- Carries the motor on the end of a camera robot's sliding boom.
- Datum: the drive screw's axis and the boom's end face. The boom is 60 mm wide and 70 high there, its middle 2 mm beside the axis.
- The boom's end block has a 32 mm opening and M4 threads 14 mm to both sides, 18 mm above and below the axis.
- Motor: 90 mm square, 1.15 kg, 74 long. Its centring spigot is 60 across and 3 high; M5 threads, 8 deep, lie on a 76 mm square.
- The motor's 10 mm shaft reaches 30 mm from its flange. The coupling, 25 across, ends 8 mm inside the boom and needs 12 mm of shaft.
- Torque 0.85 N m; shocks of 5 g.
- Rain and dust; 40 a year.

The motor is wider than the boom, so an adapter has to join two screw patterns. The shaft fixes its thickness: 30 − 8 − 12 = 10 mm. The loads are small; at 5 g the motor's weight is 56 N.

I mill it from 6061 plate in two set-ups, so that the motor's seat is true to the faces. The seat is 60.1 mm across and 3.5 deep, half a millimetre deeper than the spigot, so the flange lies flat.

Four countersunk M4 screws fix the plate to the end block from inside this seat, and the motor then covers their heads. The motor's M5 screws go in from the other side, through holes that lie just outside the boom, and enter 6 mm of thread. A 32 mm hole lets the coupling come out with the motor. The plate is 108 mm square.

CAD program (FreeCAD, mm):

```python
"""Motor plate."""

import FreeCAD as App
import Part
from FreeCAD import Vector

CLEAR = {2: 2.4, 3: 3.4, 4: 4.5, 5: 5.5, 6: 6.6, 8: 9, 12: 13.5, 16: 17.5}


def grid(us, vs):
    return [(u, v) for u in us for v in vs]


def pair(u):
    return (-u, u)


flange_half, flange_t, flange_screws = 54, 10, grid(pair(14), pair(18))
reach_motor = dict(pilot=60, screws=grid(pair(38), pair(38)))


def holes(work, level, points, d, depth):
    """Bores going down from the given level."""
    return work.cut([Part.makeCylinder(d / 2, depth, Vector(x, y, level - depth)) for x, y in points])


def mouths(work, level, points, d, outer):
    """45 degree cones that open from d to outer at the given level."""
    depth = (outer - d) / 2
    return work.cut([Part.makeCone(d / 2, outer / 2, depth, Vector(x, y, level - depth)) for x, y in points])


def seats(work, level, points, d, depth):
    """A bore with its lead-in chamfer."""
    work = holes(work, level, points, d, depth)
    return mouths(work, level, points, d, d + 1)


def countersinks(work, level, points, m, depth):
    work = holes(work, level, points, CLEAR[m], depth)
    return mouths(work, level, points, CLEAR[m], 2.24 * m)


plate = Part.makeBox(2 * flange_half, 2 * flange_half, flange_t, Vector(-flange_half, -flange_half, 0))
corners = [e for e in plate.Edges if e.BoundBox.ZLength > flange_t / 2]
plate = plate.makeFillet(1.5, corners)

plate = holes(plate, flange_t, [(0, 0)], 32, flange_t)
plate = seats(plate, flange_t, [(0, 0)], reach_motor["pilot"] + 0.1, 3.5)
plate = holes(plate, flange_t, reach_motor["screws"], CLEAR[5], flange_t)
plate = countersinks(plate, flange_t - 3.5, flange_screws, 4, flange_t)

result = plate
Part.show(result)
```
